This ring joins tyre, motor and covers in a hub-motor wheel for an outdoor robot. Take z along the axle, outward, from the tyre's middle.

- Tyre: solid rubber, bore 128, seat from z -22 to 22, bonded. Side forces try to push it off.
- Motor: a steel magnet ring, 111.96 outside, z -17 to 7, bonded inside. It carries its own flux.
- Outer cover: lies on a face at z 25, centred by a 111.9 spigot.
- Inner cover: lies on a face at z -22, with the same spigot and a flange 135 across.
- Both covers have six 3.4 holes on a 120 circle.

The motor gives 12 N m at most, and a kerb strike 650 N. 1,600 a year.

Everything here is round about one axis, so the rim is turned from 6061-T6, with bore and tyre seat true to each other. The steel ring carries the magnets' flux, which leaves the rim free to be aluminium; it weighs about 0.39 kg.

The bore is 112 mm and leaves 0.04 mm on the diameter for adhesive. At 12 N m the bond sees 214 N on about 8,400 mm², or 0.03 MPa.

With the tyre seat at 128 mm the wall is 8 mm thick. The M3 threads on the 120 mm circle fall in its middle, with 2.5 mm of metal on each side. There are six at each end, 7 mm deep.

A lip 135 mm across, from z 22 to 25, stops the tyre on the outer side. The inner side has none, so the tyre slides on from there; the inner cover's flange then closes it. Small chamfers lead in tyre, magnet ring and spigots.

The part in build123d (millimetres):

```python
"""Rim."""

import math
from functools import cache
from build123d import *

ADD = Mode.ADD
CUT = Mode.SUBTRACT
WAY = {"x": (1, 0, 0), "y": (0, 1, 0), "z": (0, 0, 1)}
CENTRE = ((0, 0),)
PITCH = {2: 0.4, 2.5: 0.45, 3: 0.5, 4: 0.7, 5: 0.8, 6: 1, 8: 1.25, 10: 1.5}
TAP_DRILL = {2: 1.6, 2.5: 2.05, 3: 2.5, 4: 3.3, 5: 4.2, 6: 5, 8: 6.8, 10: 8.5}


def sin(angle):
    return math.sin(math.radians(angle))


def cos(angle):
    return math.cos(math.radians(angle))


def across(axis, at):
    """The sketch plane square to an axis: (y, z) across x, (x, z) across y, (x, y) across z."""
    return {"x": Plane.YZ.offset(at), "y": Plane.XZ.offset(-at), "z": Plane.XY.offset(at)}[axis]


def bolt_circle(d, count, first=0):
    return [(d / 2 * cos(first + 360 * k / count), d / 2 * sin(first + 360 * k / count)) for k in range(count)]


def outline(points, grow=0):
    """A sketch through corners (u, v) or (u, v, radius), grown all round."""
    flat = [p[:2] for p in points]
    if sum(a[0] * b[1] - a[1] * b[0] for a, b in zip(flat, flat[1:] + flat[:1])) < 0:
        flat.reverse()
    with BuildSketch() as sketch:
        Polygon(*flat, align=None)
        for u, v, *radius in points:
            if radius and radius[0]:
                fillet(sketch.vertices().sort_by_distance((u, v, 0))[0], radius[0])
        if grow:
            offset(amount=grow, kind=Kind.INTERSECTION)
    return sketch.sketch


def circles(d, spots=CENTRE):
    with BuildSketch() as sketch:
        with Locations(*spots):
            Circle(d / 2)
    return sketch.sketch


def pad(axis, sketch, start, end, mode=ADD):
    """Extrudes a sketch along an axis."""
    return extrude(across(axis, min(start, end)) * sketch, amount=abs(end - start), dir=WAY[axis], mode=mode)


def boss(axis, d, start, end, spots=CENTRE, mode=ADD):
    return pad(axis, circles(d, spots), start, end, mode)


def holes(axis, d, start, end, spots=CENTRE):
    return boss(axis, d, start, end, spots, CUT)


def tapped(axis, size, face, depth, spots=CENTRE):
    """Blind threads from a face, depth signed along the axis, with the tap drill three pitches deeper."""
    holes(axis, size, face, face + depth, spots)
    holes(axis, TAP_DRILL[size], face, face + depth + math.copysign(3 * PITCH[size], depth), spots)


def turned(profile, mode=ADD, at=Location()):
    """Revolves corners (diameter, z) or (diameter, z, radius) about the z axis of a place."""
    section = Plane.XZ * outline([(d / 2, z, *rest) for d, z, *rest in profile])
    return revolve(at * section, Axis(at), mode=mode)


RIM_D, RIM_BORE, RIM_LIP_D, RIM_HALF, HUB_PCD, HUB_SCREWS = 128, 112, 135, 22, 120, 6
HUB_BOLTS = bolt_circle(HUB_PCD, HUB_SCREWS)
CAP_Z = RIM_HALF + 3


@cache
def make_rim():
    with BuildPart() as rim:
        turned([(RIM_BORE + 1, -RIM_HALF), (RIM_D - 1.5, -RIM_HALF), (RIM_D, -RIM_HALF + 1.5), (RIM_D, RIM_HALF), (RIM_LIP_D, RIM_HALF), (RIM_LIP_D, CAP_Z - 0.5),
                (RIM_LIP_D - 1, CAP_Z), (RIM_BORE + 1, CAP_Z), (RIM_BORE, CAP_Z - 0.5), (RIM_BORE, -RIM_HALF + 0.5)])
        tapped("z", 3, CAP_Z, -7, HUB_BOLTS)
        tapped("z", 3, -RIM_HALF, 7, HUB_BOLTS)
    return rim.part


result = make_rim()
```
